A robot's tub is a steel channel, 306 mm wide inside and 228 high, open at both ends. This wall closes an end and carries what is fitted there. The same wall serves front and rear.

Positions are (x, z) in mm from the centre line and the floor's upper face.
- A battery 190 wide and 104 high slides through along the floor at the rear. At the front, plugs and contact studs use the same way.
- Hatch: four M4 screws at (±113, 18) and (±113, 98), from outside.
- Bumper: three M5 screws at (0, 153) and (±110, 153), from outside.
- Panel: M4 screws from inside at (±70, 196).
- Two M12 sensors at (±119, 190).
- Leads in 9 mm bore grommets at (40, 123) and (44, 204).
- Loads: a 150 N push on the bumper, 32 below its screws; 120 N from the battery on the hatch, 27 above the floor.
- 120 needed a year.

The battery's way decides the shape: a 196 × 107 mm opening from the floor up, which leaves 3 mm round the battery. What remains is a frame with two 55 mm legs, welded to the channel's sides.

I use 3 mm S235, laser cut flat. It welds to the tub, and no bend is needed because the channel stiffens three edges. The battery's 120 N acts 9 mm above the lower hatch screws and 71 below the upper ones, so each lower screw takes 120 × 71 / 80 / 2 = 53 N, 40 mm from the weld. On a 40 mm strip that is 35.5 MPa, far under the steel's 235.

The hatch and bumper screws come from outside, where nobody can hold a nut once the tub is full, so their holes are cut for clinch nuts: 5.4 mm for M4 and 6.4 mm for M5. The sensors get 12.3 mm holes, the grommets 12 mm and the panel screws 5 mm.

The part in FreeCAD (millimetres):

```python
"""End wall, placed as the front one: x runs to the right seen from inside, and the outer face is at y = 300.
z is measured from the ground, so the floor's upper face, the brief's zero, is at z = 72."""

import FreeCAD as App
import Part
from FreeCAD import Vector

TUB_X = 155
TUB_Y = 300
TUB_LOW = 70
TUB_TOP = 300
SHEET = 2
END_T = 3
BEND_R = 2.5
INNER_X, INNER_Y, FLOOR_Z = TUB_X - SHEET, TUB_Y - END_T, TUB_LOW + SHEET
DOOR_X = 98
DOOR_TOP = 179
HATCH_SCREWS = [(x, z) for x in (-113, 113) for z in (90, 170)]
BUMPER_SCREW_XS = (-110, 0, 110)
BUMPER_SCREW_Z = 225
LEAD_HOLE = (40, 195)
PANEL_SCREW_X = 70
PANEL_SCREW_Z = 268
RANGE_X = 119
RANGE_Z = 262
FAN_H = 20
FAN_Z = 266
CLINCH = {4: (5.4, 7.9), 5: (6.4, 8.7)}  # shank and body
AHEAD = Vector(0, 1, 0)

PANEL_SCREWS = [(x, PANEL_SCREW_Z) for x in (-PANEL_SCREW_X, PANEL_SCREW_X)]
FAN_LEAD_HOLE = (44, FAN_Z + FAN_H / 2)
BUMPER_SCREWS = [(x, BUMPER_SCREW_Z) for x in BUMPER_SCREW_XS]
END_WALL_GROMMETS, END_WALL_NUTS = [LEAD_HOLE, FAN_LEAD_HOLE], {4: HATCH_SCREWS, 5: BUMPER_SCREWS}


def pierce(part, d, points):
    return part.cut([Part.makeCylinder(d / 2, END_T + 2, Vector(x, INNER_Y - 1, z), AHEAD) for x, z in points])


def make_end_wall():
    points = [(-INNER_X, FLOOR_Z), (-DOOR_X, FLOOR_Z), (-DOOR_X, DOOR_TOP), (DOOR_X, DOOR_TOP), (DOOR_X, FLOOR_Z), (INNER_X, FLOOR_Z),
              (INNER_X, TUB_TOP), (-INNER_X, TUB_TOP)]
    outline = Part.makePolygon([Vector(x, INNER_Y, z) for x, z in [*points, points[0]]])
    part = Part.Face(outline).extrude(AHEAD * END_T)
    part = part.makeFillet(BEND_R, [e for e in part.Edges if e.BoundBox.YLength > END_T / 2])
    for points, d in (([(-RANGE_X, RANGE_Z), (RANGE_X, RANGE_Z)], 12.3), (PANEL_SCREWS, 5), (END_WALL_GROMMETS, 12)):
        part = pierce(part, d, points)
    for d, points in END_WALL_NUTS.items():
        part = pierce(part, CLINCH[d][0], points)
    return part


result = make_end_wall()
Part.show(result)
```
